Two bare softwood plywood decks of a classroom robot are held 209.6 mm apart, face to face, by a post at each corner, and this is that post. A 3/8 in bolt, 9.53 mm across, runs up its middle through 11.1 mm holes in both decks and squeezes it with about 790 N; its quarter of the upper deck's payload adds 34 N. The posts stand 254 mm apart, and equipment slides in between them through an opening of at least 225 mm. The robots live indoors, the decks must stay parallel, and 800 posts are needed a year at very low cost.

The bolt does the holding, so the post only has to resist squeezing and keep a length. Stock 1/2 in schedule 40 PVC pipe does that for little money: 21.3 mm outside, 15.8 inside. It leaves a 232.7 mm opening and clears the bolt by 3 mm all round.

The wood is the weak partner. The bore is wider than the deck's hole, so with the pipe centred the whole end ring bears on plywood. After a 0.4 mm chamfer on the outer rims that ring is 134 mm², and 824 N gives about 6 MPa. That may mark softwood slightly; a thinner wall would sink in further.

The pipe is sawn over length, then both ends are faced square to 209.6 mm. Four equal posts are what keep the decks parallel, and a saw cut alone would not ensure it.

The part in build123d (millimetres):

```python
"""Spacer pipe."""

from build123d import *

PIPE_D, PIPE_BORE, PIPE_L = 21.3, 15.8, 209.6  # 1/2 in schedule 40 pipe, 8-1/4 in long
PIPE_CHAMFER = 0.4

with BuildPart() as pipe:
    with BuildSketch():
        Circle(PIPE_D / 2)
        Circle(PIPE_BORE / 2, mode=Mode.SUBTRACT)
    extrude(amount=PIPE_L)
    chamfer(pipe.edges().filter_by(GeomType.CIRCLE).group_by(SortBy.RADIUS)[-1], PIPE_CHAMFER)

result = pipe.part
```
